This part carries the controller board and the radio of a guided vehicle, above a gap between two steel rails whose inner edges are 394 mm apart. From the centre of its fixings, which are M5 threads in the rails at x = ±210, y = ±32, the board's six M3 standoffs stand at x = 0 and ±115, y = -9 and 61, and the radio's two M4 screws at x = 170, y = -37 and 59. An 80 mm wide motor lies on the centre line at the same height and ends at y = -49; for removal it must move back 30 mm, to y = -19. Switches behind begin at y = 88. 150 are made yearly.

The motor decides the shape. A plain rectangle that reaches the front fixings and the radio's front screw would trap it, so the front edge has a notch 96 mm wide that ends at y = -16. That leaves 8 mm on each side of the motor and 3 mm behind it when it is drawn back, and the shelf with all its plugs can stay in place.

The rest is a laser-cut aluminium plate of 440 × 114 × 5 mm. It spans the 394 mm gap and rests 23 mm on each rail. The load is only a board and a small radio.

Holes of 4.2 mm take self-clinching standoffs, so the board is screwed on from above with nothing to hold below. The radio's M4 threads are cut straight into the 5 mm plate.

The part in FreeCAD (millimetres):

```python
"""Control shelf. The origin is the vehicle's centre: the centre of the fixings is at y = 344 here. The underside, which lies on the rails, is z = 0."""

import FreeCAD as App
import Part
from FreeCAD import Vector

BRIDGE_Y = 40
LIFT_MOTOR = dict(flange=80, pilot=70, pcd=90, screw=6, shaft=19, key=6, length=165)  # 750 W servo, 80 mm frame
MOTOR_SHAFT_L = 30
GEARBOX_L = 90
SHELF, SHELF_Y, SHELF_SCREWS = (440, 114, 5), 355, [(x, y) for x in (-210, 210) for y in (312, 376)]
SHELF_NOTCH = (LIFT_MOTOR["flange"] + 16, BRIDGE_Y + GEARBOX_L + LIFT_MOTOR["length"] + MOTOR_SHAFT_L + 3)  # its width and its end: the lift motor is drawn back into it
BOARD_Y = 370
STANDOFF_D = 4.2
BOARD_HOLES = [(k * 115, v) for k in (-1, 0, 1) for v in (-35, 35)]
RADIO_X, RADIO_PITCH = 170, 96
CLEAR = {3: 3.4, 4: 4.5, 5: 5.5, 6: 6.6, 8: 9, 10: 11}
SIDES = (-1, 1)


def holes(places, d):
    """Round holes through the shelf."""
    return [Part.makeCylinder(d / 2, SHELF[2], Vector(x, y, 0)) for x, y in places]


def rounded_plate(place, size, radius):
    """A plate as thick as the shelf, centred on place, with round corners."""
    corner = Vector(place[0] - size[0] / 2, place[1] - size[1] / 2, 0)
    plate = Part.makeBox(size[0], size[1], SHELF[2], corner)
    upright = [e for e in plate.Edges if e.BoundBox.ZLength > SHELF[2] / 2]
    return plate.makeFillet(radius, upright)


def pair(place, pitch):
    """Two screws along y."""
    return [(place[0], place[1] + s * pitch / 2) for s in SIDES]


BOARD_SCREWS = [(u, BOARD_Y + v) for u, v in BOARD_HOLES]
RADIO_SCREWS = pair((RADIO_X, SHELF_Y), RADIO_PITCH)

shelf = rounded_plate((0, SHELF_Y), SHELF[:2], 6)
shelf = shelf.cut(rounded_plate((0, SHELF_NOTCH[1] - 50), (SHELF_NOTCH[0], 100), 6))
shelf = shelf.cut(holes(SHELF_SCREWS, CLEAR[5]) + holes(BOARD_SCREWS, STANDOFF_D) + holes(RADIO_SCREWS, 4))

result = shelf.removeSplitter()
Part.show(result)
```
